The last joint of a robot arm is joined to its tool flange by a short ring. Heights count from the flange's upper face.

- Flange, at 0: Ø88 outside, Ø58 bore, eight M3 threads on a 68 mm circle, the first at 22.5°.
- Joint: a Ø74.96 spigot comes down from 21.5 to 10 mm, where its flat end may rest. It has 24 radial M3 threads at 15 mm, the first at 7.5°, and a Ø3 clocking pin at 17 mm and 0° that stands out 1.5 mm. The joint's Ø88 housing turns above 21.5 mm.
- The radial screws are countersunk, and hidden by a rubber band 8 mm wide.
- A small bracket stands up to 6 mm high inside Ø50, and its wires run on up into the joint.
- Torque up to 70 N m. The flange must be fitted and wired before the joint goes on. 600 a year.

Two rings of screws meet in 21 mm of height, and the inner ring must be tightened first. So the sleeve has a shelf at 10 mm: eight M3 screws go down through it into the flange, and then the spigot covers them. Their heads are sunk 4 mm, which puts them 1 mm below the spigot's end.

At 2 kN each and a friction of 0.15, they hold 8 × 2000 × 0.15 × 0.034 = 82 N m against 70.

All main faces are round about one axis, so it is turned from 6061 bar, which also keeps socket and pilot true to each other. The pilot, Ø57.96 and 2 mm long, centres the flange. The socket is Ø75, with 6 mm of wall under the band's groove for the countersinks. The Ø54 bore clears bracket and wires. It is anodised, as hands and tools touch it.

CAD program (CadQuery, mm):

```python
"""Tool sleeve. Here z = 0 is the tool flange's lower face; its upper face, the brief's 0, lies at z = 26."""

import cadquery as cq

FLANGE_REACH = 108
SLIP = 0.04
RUNNING_GAP = 0.5
LEAD_IN, EDGE_BREAK = 0.5, 0.3
M3_CLEAR, M3_SINK = 3.2, 5.9
CSK_HEAD = 2.24  # ISO 10642, times the thread
BAND_LAND = 2
BAND_GROOVE = 0.5
HEAD_SUNK = 0.1
SEAM_PIN_D, SEAM_PIN_Z, SEAM_PIN_OUT = 3, -4, 1.5

SEAM_D, SEAM_BAND, SEAM_SPIGOT, SEAM_DEPTH = 88, 8, 75, 11
SEAM_M, SEAM_COUNT = 3, 24

NECK_Z = 60.5
TOOL_TOP = FLANGE_REACH - NECK_Z - RUNNING_GAP
TOOL_SPLIT = 26
TOOL_BORE = 58
TOOL_BOLT_COUNT, TOOL_BOLT_CIRCLE, TOOL_BOLT_START = 8, 68, 22.5
TOOL_SHELF = TOOL_TOP - SEAM_DEPTH
TOOL_SINK = 4

r = SEAM_D / 2
spigot_r = SEAM_SPIGOT / 2
groove_r = r - BAND_GROOVE
groove_top = TOOL_TOP - BAND_LAND
groove_end = groove_top - SEAM_BAND
bore = TOOL_BORE / 2 - 2
pilot = (TOOL_BORE - SLIP) / 2

# The corners (r, z) of the turned profile
tool_sleeve_profile = [
    (bore, TOOL_SPLIT - 2),
    (pilot - LEAD_IN, TOOL_SPLIT - 2),
    (pilot, TOOL_SPLIT - 2 + LEAD_IN),
    (pilot, TOOL_SPLIT),
    (r - EDGE_BREAK, TOOL_SPLIT),
    (r, TOOL_SPLIT + EDGE_BREAK),
    (r, groove_end),
    (groove_r, groove_end),
    (groove_r, groove_top),
    (r, groove_top),
    (r, TOOL_TOP - EDGE_BREAK),
    (r - EDGE_BREAK, TOOL_TOP),
    (spigot_r + LEAD_IN, TOOL_TOP),
    (spigot_r, TOOL_TOP - LEAD_IN),
    (spigot_r, TOOL_SHELF),
    (bore + LEAD_IN, TOOL_SHELF),
    (bore, TOOL_SHELF - LEAD_IN),
]
sleeve = cq.Workplane("XZ").polyline(tool_sleeve_profile).close().revolve(360, (0, 0), (0, 1))

# The slot that takes the spigot's pin
slot_mouth = spigot_r - SEAM_PIN_D
slot_end = spigot_r + SEAM_PIN_OUT
slot_width = SEAM_PIN_D + SLIP
slot_floor = SEAM_PIN_Z - SEAM_PIN_D / 2 - 0.5
sleeve = (
    sleeve.copyWorkplane(cq.Workplane("XY", origin=(0, 0, TOOL_TOP)))
    .moveTo(slot_mouth, 0)
    .slot2D(2 * (slot_end - slot_mouth) + slot_width, slot_width)
    .cutBlind(slot_floor)
)

# Countersunk screw holes through the seam's wall
countersink = CSK_HEAD * SEAM_M + 2 * HEAD_SUNK
screw_z = TOOL_TOP - BAND_LAND - SEAM_BAND / 2
screw_hole = (
    cq.Workplane("XZ")
    .polyline([
        (groove_r + 0.05, screw_z),
        (spigot_r - 1, screw_z),
        (spigot_r - 1, screw_z + M3_CLEAR / 2),
        (groove_r - (countersink - M3_CLEAR) / 2, screw_z + M3_CLEAR / 2),
        (groove_r + 0.05, screw_z + countersink / 2 + 0.05),
    ])
    .close()
    .revolve(360, (0, screw_z), (1, screw_z))
)
for k in range(SEAM_COUNT):
    sleeve = sleeve.cut(screw_hole.rotate((0, 0, 0), (0, 0, 1), (k + 0.5) * 360 / SEAM_COUNT))

# Counterbored holes for the tool's bolts
sleeve = (
    sleeve.copyWorkplane(cq.Workplane("XY", origin=(0, 0, TOOL_SHELF)))
    .polarArray(TOOL_BOLT_CIRCLE / 2, TOOL_BOLT_START, 360, TOOL_BOLT_COUNT)
    .cboreHole(M3_CLEAR, M3_SINK, TOOL_SINK, TOOL_SHELF - TOOL_SPLIT + 0.5)
)

result = sleeve
```
